A small pin rises through a pressure cooker's lid to show that there is pressure inside. This piece guides the pin and seals it in the lid. Heights are from the lid's top face.

- The lid is 3 mm thick, with a 10 mm hole in a flat 17 mm across.
- The pin has a 3.6 mm stem, 12.1 mm long, between a 7 mm head above and an 8 mm flange below. It must travel 4 mm.
- Cold, the pin hangs by its head, and air must pass it both ways. Risen, its flange must seal against this piece from below.
- The pin's head is pushed through at assembly, before this piece goes into the lid.
- Pressure of 1 bar, 2.4 bar in a fault, tries to push the piece out upward: up to 19 N.
- 120 °C steam; easily seen from above.
- 200,000 a year, fitted by hand without tools.

The pin needs a soft seat, and its 7 mm head must pass a hole that then holds it. Both call for rubber: blue silicone, pressed hot, in the form of a grommet.

Stem length less travel leaves 8.1 mm for the collar: 3.1 mm above the lid's face and 5 mm below it. A 15 mm flange lies on the flat. Underneath, a tapered barb, 12 mm across, snaps through the hole. It hooks 1 mm under the lid all round; 19 N shears it at only about 0.4 MPa.

The waist is 10.6 mm in a 10 mm hole, so it seals by its own squeeze. That closes the 5 mm bore to about 4.4 mm, still 0.4 mm clear of the stem on each side.

Three pips, 0.4 mm high, hold the pin's head off the top face. Without them the head could close the bore, and the cooling pot would draw a vacuum.

The model, in CadQuery:

```python
"""Indicator collar. A grommet, drawn free, as moulded. The lid's hole squeezes its waist, which closes its bore by about 0.6. Three pips let air in under the pin's head as the cooker cools."""

import cadquery as cq

LID_T = 3
COLLAR_HOLE_D = 10
COLLAR_D, COLLAR_H, COLLAR_BOSS_D, COLLAR_BOSS_H = 15, 2, 10, 0.7
COLLAR_BORE_D, COLLAR_BARB_D, COLLAR_BARB_H, COLLAR_GRIP, PIP_D, PIP_H = 5, 12, 2, 0.3, 1, 0.4

bore, waist, barb, boss, r = COLLAR_BORE_D / 2, COLLAR_HOLE_D / 2 + COLLAR_GRIP, COLLAR_BARB_D / 2, COLLAR_BOSS_D / 2, COLLAR_D / 2
top, low = COLLAR_H + COLLAR_BOSS_H, -LID_T - COLLAR_BARB_H

collar = (
    cq.Workplane("XZ")
    .moveTo(bore, low)
    .lineTo(waist - 0.7, low)
    .lineTo(barb, -LID_T - 0.5)
    .lineTo(barb, -LID_T)
    .lineTo(waist, -LID_T)
    .lineTo(waist, 0)
    .lineTo(r, 0)
    .lineTo(r, COLLAR_H - 1)
    .tangentArcPoint((r - 1, COLLAR_H), relative=False)
    .lineTo(boss + 0.3, COLLAR_H)
    .lineTo(boss, top)
    .lineTo(bore, top)
    .close()
    .revolve(360, (0, 0, 0), (0, 1, 0))
)
pips = (
    cq.Workplane("XY", origin=(0, 0, top))
    .polarArray(bore + 0.6 * PIP_D, 0, 360, 3)
    .circle(PIP_D / 2)
    .extrude(PIP_H)
)

result = collar.union(pips)
```
